This is the middle length of a 500 N linear actuator's body. It holds the motor's stator, sheds its heat and joins two end housings.

Datum: the front shoulder, on which the front housing is tightened over a steel shim. The shim is 0.2 mm thick, 34.8 mm outside and 33.3 mm inside, and brings the two end housings into line when both joints are tight. The rear shoulder is 51 mm behind it. Both neighbours have a 34.8 mm outside edge at the joint, a 33.2 mm register 3.5 mm deep, then 5 mm of M33 × 0.75 internal thread. There is room for 9.5 mm of this part beyond each shoulder.

The stator, 30 mm in diameter and 40 mm long, is bonded in from the rear; its front end lies 5.5 mm behind the datum. Its winding stands up to 3.75 mm out of the ends, within 27.2 mm diameter.

Each joint is preloaded with 3.6 kN. The actuator's 500 N push or pull comes on top. The motor gives off 8 W all day in still, dusty indoor air. Stay within 40 mm diameter. We need 1,000 a year.

The part has to be a tube, a heat sink and two threaded joints at once. An extruded 6063-T6 profile brings the cooling grooves with it: 54 of them, 1 mm wide and 0.8 mm deep, in a 36 mm outside. They lengthen the outline from 113 to 176 mm, though still air will use only part of that. The profile is sawn, then bored and threaded on a lathe.

The stator seat is 30.05 mm, leaving 0.05 mm for adhesive and 2.2 mm of wall under the grooves. A 28.5 mm ledge stops the stator at 5.5 mm and still clears the coils.

Each end has a 33.17 mm pilot, 3 mm long, to centre the joint, a relief, and 4 mm of thread. The weakest section is the rear relief, 32 mm over 30.05, or 95 mm². Preload and pull together, 4.1 kN, make 43 MPa, low for this alloy. The ribs are chamfered to 34.8 mm at both shoulders to meet the neighbours' edges.

The part in CadQuery (millimetres):

```python
"""Motor housing. A length of ribbed extrusion. The ribs shed the stator's heat."""

import cadquery as cq

BREAK = ("C", 0.2)
LEAD_IN = ("C", 0.3)
CHAMFER = ("C", 0.5)
PILOT_PLAY = 0.03  # off every spigot
BOND_GAP = 0.05  # on the diameter of a bonded seat
NECK_D = 34.8
RIB_D, RIB_L, RIBS = 36, 51, 54
GROOVE_W, GROOVE_DEPTH = 1, 0.8
JOINT_D = 33
REGISTER_D = 33.2  # in both neighbours
PILOT_L, JOINT_RELIEF_L, JOINT_THREAD_L = 3, 1.5, 4
JOINT_L = PILOT_L + JOINT_RELIEF_L + JOINT_THREAD_L
MALE_RELIEF_D = 32
STATOR_D = 30
STACK_L = 40
STATOR_LEDGE_D = 28.5
STATOR_SETBACK = (RIB_L - STACK_L) / 2


def half_section(corners):
    """Half of a turned section. A corner is (diameter, z), with ("C", size) or ("R", size) where it is chamfered or rounded."""
    points = [(d / 2, z) for d, z, *_ in corners]
    section = cq.Sketch().polygon(points + points[:1])
    for d, z, (kind, size) in (corner for corner in corners if len(corner) == 3):
        section.vertices(cq.NearestToPointSelector((d / 2, z, 0)))
        section = (section.chamfer(size) if kind == "C" else section.fillet(size)).reset()
    return section


STATOR_SEAT_D = STATOR_D + BOND_GAP
SPIGOT_D = REGISTER_D - PILOT_PLAY
RIB_END = ("C", (RIB_D - NECK_D) / 2)
MOTOR_HOUSING_END = [  # z from the ribs' end outward
    (JOINT_D, JOINT_L, CHAMFER), (JOINT_D, PILOT_L + JOINT_RELIEF_L), (MALE_RELIEF_D, PILOT_L + JOINT_RELIEF_L),
    (MALE_RELIEF_D, PILOT_L), (SPIGOT_D, PILOT_L, BREAK), (SPIGOT_D, 0), (RIB_D, 0, RIB_END),
]
MOTOR_HOUSING_BORE = [
    (STATOR_SEAT_D, RIB_L + JOINT_L, LEAD_IN), (STATOR_SEAT_D, STATOR_SETBACK),
    (STATOR_LEDGE_D, STATOR_SETBACK), (STATOR_LEDGE_D, -JOINT_L, LEAD_IN),
]

front = [(d, -z, *edge) for d, z, *edge in MOTOR_HOUSING_END]
rear = [(d, RIB_L + z, *edge) for d, z, *edge in reversed(MOTOR_HOUSING_END)]
housing = (
    cq.Workplane("XZ")
    .placeSketch(half_section(front + rear + MOTOR_HOUSING_BORE))
    .revolve(360, (0, 0, 0), (0, 1, 0))
)
grooves = (
    cq.Workplane("XY")
    .polarArray(RIB_D / 2, 0, 360, RIBS)
    .slot2D(2 * GROOVE_DEPTH, GROOVE_W)
    .extrude(RIB_L)
)

result = housing.cut(grooves)
```
